The pedestal of a palletising robot stands on four steel columns. This part ties two of them together near the floor.

- Columns: vertical pipes, 273 mm outside diameter and 7 mm wall, in mild steel, with axes 750 mm apart. They are 1,427 mm long, and welded to a 25 mm floor plate and a 48 mm top plate.
- The tie's axis lies 420 mm above the floor and crosses both column axes.
- Load: when the slewing drive peaks at 12.25 kN·m, each column head is pushed 4.1 kN along the tie, to and fro.
- The joint is permanent and must keep out damp and brick dust.
- The pedestal is painted after assembly.
- 400 a year.

Both column heads are pushed the same way, so the columns lean together and bend the tie. Even if their heads were free to tilt, the columns would turn by only 0.18 mrad at the tie's height. That bends the ends of a 76 × 5 mm tube with 0.54 kN·m, or 29 MPa at a section modulus of 18,600 mm³. The top plate holds the heads nearly upright, which brings this down toward 12 MPa. S235 yields at 235 MPa, but the push goes to and fro, so the welds have to bear twice the stress as a swing, over and over. With free heads and stiff column walls that would be 58 MPa. The 7 mm wall gives under the tube's ends, though, and leaves about a quarter of it, 15 MPa. Even a plain fillet weld bears a swing of some 26 MPa without end. Strength doesn't set the size. I take this tube because its 5 mm wall welds well to a 7 mm column, and a round section leaves no ledge for brick dust.

It is sawn from S235 pipe, and both ends are coped to a radius of 136.6 mm, which is 0.1 mm over the column's. The weld so has an even gap all round. Along the top and bottom the tube is 476.8 mm long.

Welding closes both ends, and the trapped air would blow through the last of the seam. A 5 mm vent at mid-length lets it out. It is on the underside, where dust and rain don't fall in. Once the pedestal is painted, a dab of sealant shuts the vent, or the tube would breathe damp air and rust inside.

The part in build123d (millimetres):

```python
"""Brace, along x with z up. The origin is on its axis at mid-length, 420 mm above the floor."""

import math
from types import SimpleNamespace as Sizes
from build123d import *

FLIP = Rot(180, 0, 0)
CUT = Mode.SUBTRACT
TOOLING_HOLE = 9
PEDESTAL_HEIGHT = 1500
FLOOR_PLATE = Sizes(thick=25, window=(420, 700), anchor_hole=24, vent=TOOLING_HOLE)
TOP_PLATE = Sizes(thick=48, raw=50, window=600)
COLUMN = Sizes(d=273, wall=7, pitch=(750, 700), length=PEDESTAL_HEIGHT - FLOOR_PLATE.thick - TOP_PLATE.thick)
BRACE = Sizes(d=76, wall=5, height=420, vent=5)


def turned(*profile):
    """A body of revolution about z through (r, z), or (r, z, corner radius)."""
    with BuildPart() as body:
        with BuildSketch(Plane.XZ) as section:
            Polygon(*[point[:2] for point in profile], align=None)
            for r, z, radius in (point for point in profile if len(point) == 3):
                fillet(section.vertices().sort_by_distance((r, z, 0))[0], radius)
        revolve(axis=Axis.Z)
    return body.part


def cut_at(places, tool):
    with Locations(*places):
        add(tool, mode=CUT)


def drill_point(d):
    return d / 2 / math.tan(math.radians(59))


def drill(places, d, depth):
    """Holes from each place down its z."""
    cut_at(places, turned((0, 1), (d / 2, 1), (d / 2, -depth), (0, -depth - drill_point(d))))


with BuildPart() as brace:
    with BuildSketch(Plane.YZ):
        Circle(BRACE.d / 2)
        Circle(BRACE.d / 2 - BRACE.wall, mode=CUT)
    extrude(amount=COLUMN.pitch[0] / 2, both=True)
    with GridLocations(COLUMN.pitch[0], 0, 2, 1):
        Cylinder(COLUMN.d / 2 + 0.1, 2 * BRACE.d, mode=CUT)
    drill([FLIP * Pos(0, 0, BRACE.d / 2)], BRACE.vent, 2 * BRACE.wall)

result = brace.part
```
